A fogger on a robot tilts about two short pivots, one on each side; design the pivot. With the cradle's outer face as zero, a fixed support starts 5 mm outboard and holds a plastic bush of 12 mm bore, which runs from 5 to 12 mm and ends in a 20 mm flange. A loose washer with a 12.5 mm bore fills most of the gap between cradle and support. Behind the cradle's face lies an M8 thread on the tilt axis. The pivot must go in from outside with the fogger already in place, turn through 42° and keep the supports from spreading. Its worst load is 2.2 kN at the bush, in rain and disinfectant; 100 are made a year.

Since the fogger is lowered between fixed supports, the pivot cannot be part of the cradle. I make it a headed sleeve that slides in through the bush and is clamped to the cradle by an M8 screw down its 8.5 mm bore.

It is turned from 17-4PH stainless bar, bought hardened to condition H1025, which gives the plastic bush a smooth surface that will not rust. The running diameter is 11.94 mm, for 0.06 mm of play.

The sleeve is 12.2 mm long under its head. The head therefore stops 0.2 mm off the bush's flange: the screw can be tightened fully and the fogger still tilts. The 20 mm head, 2 mm thick, keeps the support from leaning outward.

The load acts 8.5 mm from the cradle, giving 18.7 N m. On the sleeve's 124 mm³ section modulus that is about 150 MPa, to which the screw's clamping adds. To keep the sleeve's foot from lifting off the cradle, the screw must press its 55 mm² section with another 150 MPa, or 8.3 kN. The pressed side then bears about 300 MPa. The common stainless 304 yields at about 205 MPa, so it would be too weak by about 95 MPa. 17-4PH in condition H1025 yields at about 1000 MPa, over three times what the sleeve bears.

The model, in OpenSCAD:

```openscad
// Trunnion, of 17-4PH stainless in condition H1025. Z is the tilt axis and runs outboard; the cradle's outer face, zero in the brief, is at z = 99.

$fn = 96;

CLEAR_8 = 8.5;  // clearance hole
YOKE_T = 6;
UPRIGHT_IN = 104;
TRUNNION_D = 12;
TRUNNION_BUSH = [14, 7, 20, 1];  // bush: outside, length, flange, its thickness
CRADLE_IN = 95;
CRADLE_T = 4;
CRADLE_OUT = CRADLE_IN + CRADLE_T;

TRUNNION_OUT = UPRIGHT_IN + YOKE_T + TRUNNION_BUSH[3] + 0.2;
TRUNNION_R = TRUNNION_D / 2 - 0.03;
FLANGE_R = 10;
FLANGE_T = 2;
END_CHAMFER = 0.3;
FLANGE_CHAMFER = 0.5;

// Half the section of the turned piece, from [radius, z] points.
TRUNNION_PROFILE = [
    [CLEAR_8 / 2, CRADLE_OUT],
    [TRUNNION_R - END_CHAMFER, CRADLE_OUT],
    [TRUNNION_R, CRADLE_OUT + END_CHAMFER],
    [TRUNNION_R, TRUNNION_OUT],
    [FLANGE_R, TRUNNION_OUT],
    [FLANGE_R, TRUNNION_OUT + FLANGE_T - FLANGE_CHAMFER],
    [FLANGE_R - FLANGE_CHAMFER, TRUNNION_OUT + FLANGE_T],
    [CLEAR_8 / 2, TRUNNION_OUT + FLANGE_T]
];

rotate_extrude()
    polygon(TRUNNION_PROFILE);
```
